A water spray bar crosses the front of a dredging head, held by two pipe clamps beside the auger's gear column. This part carries one clamp. The datum is the middle of the column's top plate.

- Top plate: mild steel, 120 mm square with 15 mm corners, 12 mm thick. A round flange of 124 mm diameter and 8 mm height sits on it, and has to come off upward.
- Clamp middle: 82 mm to the side and 78 mm forward. Its seat is level with the flange's top.
- Clamp: 42 mm long front to back, 30 mm wide, with two M6 x 45 screws 26 mm apart front to back. They pass through 33 mm of clamp.
- Load: a few kilograms of pipe and hose, 15 N from the jets, and knocks.
- Submerged in sludge. No nuts below, where they would rust in.
- 80 a year.

The clamp sits outside the top plate's outline, so the part is a small shelf welded to the plate's side. Its outline is cut by laser from 15 mm S235. The two holes are drilled 5 mm and tapped M6, as a laser cuts no clean hole so small in this thickness. The screws leave 12 mm below the clamp, and this thickness takes all of it in thread, so no nuts are needed.

The block is 44 mm wide. It begins at the top plate's side, 60 mm from the middle, and ends 7 mm outside the clamp. It is 82 mm long: 6 mm past the clamp at the front, and back to 23 mm short of the column's middle. There the round flange reaches out only 57.6 mm, which leaves 2.4 mm for lifting it off.

With its top level with the flange, the block overlaps the top plate's edge by 7 mm in height and, less its own 3 mm corner, 19 mm of straight side. The weld there is short, but the loads are small. On top of the plate it must stop 35 mm forward of the column's middle, where the flange is still 8.8 mm away; further back, the bead would stand in the flange's way. It is painted with the head.

The model, in CadQuery:

```python
"""Spray bracket. Drawn about its clamp."""

import cadquery as cq

CASE = 120
CLAMP_BOLT = 13
SPRAY_CLAMP_X = 82
SPRAY_BRACKET_T = 15
SIDES = (-1, 1)

result = (
    cq.Workplane("XY")
    .center(0, 14)
    .rect(2 * SPRAY_CLAMP_X - CASE, 82)
    .extrude(-SPRAY_BRACKET_T)
    .edges("|Z")
    .fillet(3)
    # Round holes, sunk from the plane.
    .cut(
        cq.Workplane("XY")
        .pushPoints([(0, side * CLAMP_BOLT) for side in SIDES])
        .circle(6 / 2)
        .extrude(-SPRAY_BRACKET_T)
    )
)
```
